This cover closes one long side of a spot welder's case and keeps sparks and dripping water off the mains parts. Measured from the case's front face and the underside of its base, it lies on two upright flanges with M5 threads at 14 and 446 mm along, each at heights 41, 214 and 387 mm; the case is 460 mm long, and the opening runs from height 6 to 419 mm between two welded plates. A transformer core stands 1.5 mm inside the flange plane and hums at 100 Hz, the welded frame scatters by some tenths of a millimetre, and up to 15 mm is free outside. We need 200 a year.

The cover carries no load, but a flat sheet of this size would drum beside a humming core. I use 2 mm S235, laser-cut to 454 × 411 mm. That leaves 1 mm to the plates above and below, and 3 mm at each end of the case.

A shallow four-sided pyramid, 4 mm high, is pressed into the sheet. Its diagonal creases stiffen it without a welded rib. It rises outward, so the inner side moves away from the core and the 1.5 mm gap only grows.

The pyramid stops 19 mm from the upright edges and 15 mm from the others. That leaves a flat rim to lie on the flanges and under the screw heads. The six holes are 6.5 mm for M5 screws, so that the cover still goes on when the welded frame is a little out.

The part in FreeCAD (millimetres):

```python
"""Side cover."""

import FreeCAD as App
import Part
from FreeCAD import Vector

CASE_L = 460
CASE_H = 425
PLATE_T = 6
COVER_T = 2
WALL_H = CASE_H - 2 * PLATE_T
COVER_INSET, COVER_SEAM = 3, 1
CROSS_BREAK_H, CROSS_BREAK_RIM = 4, 22
COVER_SCREW_X, COVER_SCREW_Z = 14, (41, 214, 387)
CLEAR = {3: 3.4, 4: 4.5, 5: 5.5, 6: 6.6, 8: 9, 10: 11}


def round_holes(places, d):
    return [Part.makeCylinder(d / 2, COVER_T + 2, Vector(x, y, -1)) for x, y in places]


COVER_SCREWS = [(x, z) for x in (COVER_SCREW_X, CASE_L - COVER_SCREW_X) for z in COVER_SCREW_Z]


def cover_sheet():
    length = CASE_L - 2 * COVER_INSET
    height = WALL_H - 2 * COVER_SEAM
    sheet = Part.makeBox(length, height, COVER_T,
                         Vector((CASE_L - length) / 2, (CASE_H - height) / 2, 0))
    corners = [e for e in sheet.Edges if e.BoundBox.ZLength > COVER_T / 2]
    sheet = sheet.makeFillet(1, corners)
    return sheet.cut(round_holes(COVER_SCREWS, CLEAR[5] + 1))


def cross_break(z):
    """The shallow pyramid whose diagonal creases stiffen the cover."""
    x0, x1 = CROSS_BREAK_RIM, CASE_L - CROSS_BREAK_RIM
    y0, y1 = CROSS_BREAK_RIM, CASE_H - CROSS_BREAK_RIM
    base = [Vector(x0, y0, z), Vector(x1, y0, z), Vector(x1, y1, z), Vector(x0, y1, z)]
    apex = Vector(CASE_L / 2, CASE_H / 2, z + CROSS_BREAK_H)
    faces = [Part.Face(Part.makePolygon(base[::-1] + [base[-1]]))]
    for i in range(4):
        a, b = base[i], base[(i + 1) % 4]
        faces.append(Part.Face(Part.makePolygon([a, b, apex, a])))
    return Part.Solid(Part.Shell(faces))


part = cover_sheet()
part = part.fuse(cross_break(COVER_T)).removeSplitter()
part = part.cut(cross_break(0)).removeSplitter()

result = part
Part.show(result)
```
